In the robot's grapple, two flat tie rods keep the jaws in step. At one end a cylinder eye stands between the rods and holds them apart. At the other end nothing does, and they could wander inward along their pin. Please fill that gap.

The pin is 20 mm in diameter and doesn't turn. The rods are 9.53 mm thick, with 92.9 mm between their inner faces. Each has a dry-running bush, 20 mm inside, 23 mm outside and 10 mm long, that stands 0.2 mm proud on both sides. The rods must swing freely.

There is only light side load, from rods pushed sideways by rubble. It works in wet dust and gets no grease. One for each grapple, so 150 a year.

A loose sleeve on the pin is enough, turned and drilled from S355 bar and zinc-plated against the wet.

Between the faces of the two bushes there are 92.5 mm. The sleeve is 91.9 mm long, which leaves about 0.5 mm of play, so the rods swing freely. The pin's cap can't pinch them when it is tightened: it seats on the end of the pin, which is 0.4 mm longer than the jaw is wide over its cheeks.

It is 28 mm outside. That is 5 mm more than the bushes, so it bears on their proud ends. The chamfer in its bore leaves only a narrow ring of contact, enough for the light side load. The bore is 20.5 mm: it slides over the pin by hand, even with some dirt on it, and the wall is still 3.75 mm.

All edges have a 0.5 mm chamfer. Both ends are the same, so it fits either way round.

CAD program (CadQuery, mm):

```python
"""Tie spacer."""

import cadquery as cq

T10 = 9.53
FORK_GAP = 114
WIDE_EYE = FORK_GAP - 2
JAW_CYLINDER = (40, 25, 320, 145, 20, WIDE_EYE, FORK_GAP - 2 * T10 - 3, 0, 75, (-1, 0, 0))


def sleeve(outside, bore, length, edge=0.5):
    """A chamfered tube that stands on z = 0."""
    return (
        cq.Workplane("XY")
        .circle(outside / 2)
        .circle(bore / 2)
        .extrude(length)
        .edges("%CIRCLE")
        .chamfer(edge)
    )


def make_tie_spacer():
    return sleeve(28, 20.5, JAW_CYLINDER[6])


result = make_tie_spacer()
```
